Design the top of a submersible's entrance tower, one a year, for 1 MPa of outside sea pressure. Its lower edge continues a cylindrical belt of 720 mm outside diameter. Measured up from that edge on the tower's axis, a hatch seat ring of 496 mm outside diameter occupies 220 to 270 mm and must be held all round. With the hatch shut, the sea pushes that ring down with about 180 kN. A light transducer mast and the hatch's hinge plates also stand on the outer surface.

A hemisphere of 360 mm outside radius runs tangentially into the belt, so there is no knuckle to bend under pressure. It also reaches the hatch ring at the right level: at 248 mm from the axis its outer surface is 261 mm up, within the ring's 220 to 270 mm.

The wall is 9.53 mm S355. Membrane stress is 1 × 360 / (2 × 9.53) = 19 MPa, and the plate is thick enough to weld the hinge plates and mast to directly.

For a single dome, spinning over a mandrel avoids a matched pair of press tools. The crown is then cut out to 496.2 mm, straight along the axis, which leaves 0.1 mm all round the seat. The cut runs parallel to the ring's side, so the ring can drop in from above and be set to height before welding.

The model, in build123d:

```python
"""Tower dome."""

import math
from build123d import *

def sin(degrees):
    return math.sin(math.radians(degrees))


def cos(degrees):
    return math.cos(math.radians(degrees))


def polar(r, degrees, about=(0, 0)):
    return about[0] + r * cos(degrees), about[1] + r * sin(degrees)


GAP = 0.2  # added to the hole's diameter for a fitted weld: half of it each side
T_WEB = 9.53
TOWER_R = 360
HATCH_D = 496


class Via(tuple):
    """A point on the arc between its two neighbours in an outline."""


def outline(*corners):
    """A face through corners (x, y); a third number rounds that corner or, if negative, chamfers it."""
    points = []
    for k, corner in enumerate(corners):
        if len(corner) == 2:
            points.append(corner)
            continue
        here, size = Vector(*corner[:2]), corner[2]
        back, on = [(Vector(*corners[i % len(corners)][:2]) - here).normalized() for i in (k - 1, k + 1)]
        half = back.get_angle(on) / 2
        run = -size if size < 0 else size * cos(half) / sin(half)
        crown = [Via(here + (back + on).normalized() * (size / sin(half) - size))] if size > 0 else []
        points += [tuple(here + back * run), *crown, tuple(here + on * run)]
    edges = []
    for k, start in enumerate(points):
        following, after = points[(k + 1) % len(points)], points[(k + 2) % len(points)]
        if isinstance(following, Via):
            edges.append(Edge.make_three_point_arc(start, tuple(following), after))
        elif not isinstance(start, Via):
            edges.append(Edge.make_line(start, following))
    face = Face(Wire(edges))
    return face if face.normal_at().Z > 0 else -face


def half_section(*corners):
    """The outline of a round piece, as (radius, z)."""
    return Plane.XZ * outline(*corners)


def through(d, *spots):
    """Holes along z through the whole piece."""
    with Locations(*spots):
        Hole(d / 2)


def dish_line(arcs, inward=0):
    """Corners along the arcs (radius, centre, from, to) of a spun piece, from its crown out."""
    corners = [polar(arcs[0][0] - inward, arcs[0][2], arcs[0][1])]
    for r, centre, start, end in arcs:
        corners += [Via(polar(r - inward, (start + end) / 2, centre)), polar(r - inward, end, centre)]
    return corners


TOWER_ARCS = [(TOWER_R, (0, 0), 90, 0)]
arcs = TOWER_ARCS
t = T_WEB
boss = HATCH_D

with BuildPart() as spun:
    revolve(half_section(*dish_line(arcs), *dish_line(arcs, t)[::-1]), Axis.Z)
    if boss:
        through(boss + GAP, (0, 0))

result = spun.part
```
